- Driven gear of the first reduction in an electric tug's axle, 3:1 from the motor.
- It meshes with a motor pinion of module 2, 18 teeth, 20° pressure angle, at 72 mm centres. The pinion's teeth span z = −23 to −1 along the countershaft.
- Shaft seat 25.012 mm, with a 34 mm shoulder at z = −2. A support ring of 35 mm outside diameter closes the other end at z = −34.
- Key DIN 6885 A 8 × 7 × 25, centred at z = −18, standing 3 mm proud of the shaft.
- A differential housing of 88 mm diameter turns beside it, 102 mm from the shaft's axis.
- Torque: 40 Nm peak from the motor and 60 Nm from the brake on the motor's shaft, both ways. Speed 955 rpm.
- Splash oil. 80 a year.

Three times 18 teeth makes 54, with a tip diameter of 112 mm. That passes the differential housing with 2 mm to spare.

The brake sets the load: 60 Nm on an 18 mm pitch radius is 3.3 kN at the teeth. Over a 20 mm face that gives about 200 MPa of root bending, which case-hardened 16MnCr5 bears in both directions. The face lies 1 mm inside the pinion's at each end, so small axial errors cost no contact.

The shaft leaves 32 mm between shoulder and ring. The teeth use 20 of them, and a 46 mm hub fills the rest and lengthens the seat. The keyway runs right through, so it can be broached. At 180 Nm the key's flank bears about 280 MPa over its 17 mm of straight length.

The blank is turned, hobbed, broached and hardened. Then the bore is ground to 25.03 mm, which slides onto the seat. A 1 mm chamfer clears the shoulder's corner.

CAD program (build123d, mm):

```python
"""First wheel."""

from math import acos, cos, degrees, pi, radians, sin, tan
from build123d import *

FIRST_M = 2
FIRST_TEETH = 54
BACKLASH = 0.15
JOINT_Z = -36
FIRST_FACE = (-22, -2)
KEY_W = 8
B6205 = (25, 52, 15)


def polar(radius, angle):
    return radius * cos(radians(angle)), radius * sin(radians(angle))


def outline(corners, plane=Plane.XY):
    """A sketch through the corners; a third number rounds that corner."""
    points = [corner[:2] for corner in corners]
    if sum(a[0] * b[1] - a[1] * b[0] for a, b in zip(points, points[1:] + points[:1])) < 0:
        points.reverse()
    with BuildSketch(plane) as sketch:
        Polygon(*points, align=None)
        for u, v, radius in (corner for corner in corners if len(corner) > 2):
            fillet(sketch.vertices().sort_by_distance((u, v, 0))[0], radius)
    return sketch.sketch


def chamfered(section):
    """The (radius, z) corners of a turned section given as (diameter, z); a third number chamfers that corner."""
    points, out = [Vector(corner[0] / 2, corner[1]) for corner in section], []
    for k, (corner, here) in enumerate(zip(section, points)):
        if len(corner) > 2:
            out += [here + (other - here).normalized() * corner[2] for other in (points[k - 1], points[(k + 1) % len(points)])]
        else:
            out.append(here)
    return [(p.X, p.Y) for p in out]


def turned(section):
    return outline(chamfered(section), Plane.XZ)


def block(x, y, z, mode=Mode.ADD):
    """A box between the given ends, in the part being built."""
    with Locations((sum(x) / 2, sum(y) / 2, sum(z) / 2)):
        Box(*(abs(b - a) for a, b in (x, y, z)), mode=mode)


def flank(module, count, radius, backlash):
    """Half the angle that a 20 degree involute tooth spans at a radius."""
    involute, pitch = lambda angle: tan(angle) - angle, module * count / 2
    pressure = acos(min(pitch * cos(radians(20)) / radius, 1))
    return degrees((pi * module / 2 - backlash) / (2 * pitch) + involute(radians(20)) - involute(pressure))


def gear(module, count, plane=Plane.XY):
    """A spur gear's section, with a tooth on +X."""
    pitch = module * count / 2
    root, tip = pitch - 1.25 * module, pitch + module
    base, step = max(pitch * cos(radians(20)), root), 360 / count
    spot = lambda k, radius, side: polar(radius, k * step + side * flank(module, count, radius, BACKLASH))
    edges = []
    for k in range(count):
        for side in (-1, 1):
            edges.append(Edge.make_three_point_arc(spot(k, base, side), spot(k, pitch, side), spot(k, tip, side)))
            if base > root:
                edges.append(Edge.make_line(spot(k, root, side), spot(k, base, side)))
        edges.append(Edge.make_three_point_arc(spot(k, tip, -1), polar(tip, k * step), spot(k, tip, 1)))
        edges.append(Edge.make_three_point_arc(spot(k, root, 1), polar(root, (k + 0.5) * step), spot(k + 1, root, -1)))
    return plane * Face(Wire(edges))


def cut_teeth(module, count, start, end):
    """Hobs the part being built between two heights."""
    with BuildSketch(Plane.XY.offset(start)) as gaps:
        Circle(module * (count / 2 + 2))
        add(gear(module, count), mode=Mode.SUBTRACT)
    extrude(gaps.sketch, end - start, dir=(0, 0, 1), mode=Mode.SUBTRACT)


def tip_d(module, count):
    return module * (count + 2)


FIRST_BORE, KEYWAY_TO = B6205[0] + 0.03, B6205[0] / 2 + 3.3
FIRST_WHEEL = [(FIRST_BORE, JOINT_Z + 2, 0.5), (46, JOINT_Z + 2, 1), (46, FIRST_FACE[0]), (tip_d(FIRST_M, FIRST_TEETH), FIRST_FACE[0]),
               (tip_d(FIRST_M, FIRST_TEETH), FIRST_FACE[1]), (FIRST_BORE, FIRST_FACE[1], 1)]

with BuildPart() as wheel:
    revolve(turned(FIRST_WHEEL), Axis.Z)
    cut_teeth(FIRST_M, FIRST_TEETH, *FIRST_FACE)
    block((0, KEYWAY_TO), (-KEY_W / 2, KEY_W / 2), (JOINT_Z, 0), Mode.SUBTRACT)

result = wheel.part
```
